Dust drawn in by a cooling fan must be kept out of the tail bearings of an 18,000 rpm spindle by a part that turns with the shaft, on a 15.002 mm journal between the last bearing and a lock nut 25 mm across. Measured rearward from the bearing's face, the fixed seat around it has a 32 mm bore to 3.5 mm, then a 37 mm bore to its end at 6 mm, where its rim is 42 mm across outside; the nut's face stands at 8.5 mm and the fan at 9.5 mm. The part passes 200 N of bearing preload to the nut, may touch the bearing only inside 20.6 mm diameter, and must allow the shaft to shift 0.15 mm lengthwise as it warms; make 3,000 a year.

A rubbing seal would slide at π × 0.032 × 300 = 30 m/s and burn, so the seal is a stepped ring that fills the seat's two bores and then covers its rim. The steps measure 31.4 and 36.4 mm, which leaves radial gaps of 0.3 mm. Behind them a disc of 46 mm, 1.5 mm thick, overhangs the 42 mm rim by 2 mm a side and throws dust outward, away from the gap.

Lengthwise, the steps and the disc stay 1 mm off the seat, ample for a shift of 0.15 mm.

A land of 20 mm diameter and 0.5 mm length meets the bearing, so only the inner ring is touched. It carries the preload at 200 N / 123 mm² = 1.6 MPa. The tightened nut presses far harder: 10 N m on its 15 mm thread gives about 10 / (0.2 × 0.015) = 3,300 N, or 27 MPa, which C45 still bears easily. The ends are ground parallel over the 8.5 mm length, as a wedge would tilt the bearing ring and bend the shaft when the nut is tightened.

One piece of C45, turned from bar, gives all the steps on a common axis, which the narrow gaps and the balance need. It is blackened against rust.

The part in FreeCAD (millimetres):

```python
"""Rear seal ring. Z runs forward from the lock nut's face at 0 to the bearing's face at 8.5."""

import FreeCAD as App
import Part
from FreeCAD import Vector

BODY_L = 226
REAR_ID, REAR_OD, REAR_B = 15, 32, 9
REAR_Y = 209
REAR_ABUT = 20
SEAL_GAP = 0.3
END_GAP = 0.5
FLOAT_GAP = 1
SLIP = 0.02
SEAT_T = 5
SEAT_RIM_H, SEAT_STEP_D, SEAT_STEP_L, SLINGER_D, SLINGER_T = 2, 37, 2.5, 46, 1.5


def land(d, start, end):
    """One diameter of a turned part."""
    return Part.makeCylinder(d / 2, end - start, Vector(0, 0, start))


def turned(outside, inside):
    return outside[0].multiFuse(outside[1:]).cut(inside).removeSplitter()


SEAT_RIM_Z = SEAT_T + SEAT_RIM_H
LOCK_NUT_Y = BODY_L + SEAT_RIM_Z + FLOAT_GAP + SLINGER_T
REAR_SEAL_L = LOCK_NUT_Y - REAR_Y - 2 * REAR_B
REAR_SEAL = (  # a slinger that overhangs the seat's rim, and two steps that run close inside it
    [
        land(SLINGER_D, 0, SLINGER_T),
        land(SEAT_STEP_D - 2 * SEAL_GAP, SLINGER_T, SLINGER_T + SEAT_STEP_L),
        land(REAR_OD - 2 * SEAL_GAP, SLINGER_T + SEAT_STEP_L, REAR_SEAL_L - END_GAP),
        land(REAR_ABUT, REAR_SEAL_L - END_GAP, REAR_SEAL_L),
    ],
    land(REAR_ID + SLIP, 0, REAR_SEAL_L),
)

result = turned(*REAR_SEAL)
Part.show(result)
```
